An inductive switch on a moving saddle must find a metal target near each end of the travel. The target mounts on the vertical side of a bed beam, on a 10 mm T-slot that runs along the travel and takes M8 slot nuts. From the slot's centreline and the beam's side, the switch points straight down with its 8 mm wide face 15.5 mm up and its axis 18 mm out; it senses any metal at up to 2 mm, and the saddle can run only 2 mm beyond the target's edge before a buffer stops it. There is wood dust but no load beyond the screw's clamping, the position must be adjustable at assembly, and 20 targets are made a year.

The switch looks down, while the only fixing is a vertical face, so the target is a small angle. I laser-cut it from 2 mm DC01, bend it once and zinc plate it. The tab's top lies 14.5 mm above the slot, which leaves a 1 mm gap, half the sensing range. The tab reaches 26 mm out, so the switch's face, 14 to 22 mm out, lies wholly over flat metal. One 9 mm hole takes an M8 screw, and the dog slides along the slot until its edge trips the switch at the right place. The tab's underside is 12.5 mm above the screw's axis, so a 13 mm cap head has 6 mm of room. The dog is 24 mm wide.

The model, in CadQuery:

```python
"""Switch dog."""

import cadquery as cq

CLEAR = {3: 3.4, 4: 4.5, 5: 5.5, 6: 6.6, 8: 9, 12: 13.5}
BEAM_H = 90
SLOT_PITCH = 45
SLOT_ZS = (-BEAM_H / 2 + SLOT_PITCH / 2, -BEAM_H / 2 - SLOT_PITCH / 2)
DOG_TOP = -8
DOG_W = 24

t = 2
rise = DOG_TOP - SLOT_ZS[0]

# Bent sheet: the inside radius is t
dog = (
    cq.Workplane("XZ")
    .polyline([(0, -14), (0, rise), (-26, rise), (-26, rise - t), (-t, rise - t), (-t, -14)])
    .close()
    .extrude(DOG_W / 2, both=True)
)
dog = dog.edges(cq.selectors.NearestToPointSelector((-t, 0, rise - t))).fillet(t)
dog = dog.edges(cq.selectors.NearestToPointSelector((0, 0, rise))).fillet(2 * t)

dog = dog.cut(cq.Workplane("YZ").circle(CLEAR[8] / 2).extrude(-t))

result = dog
```
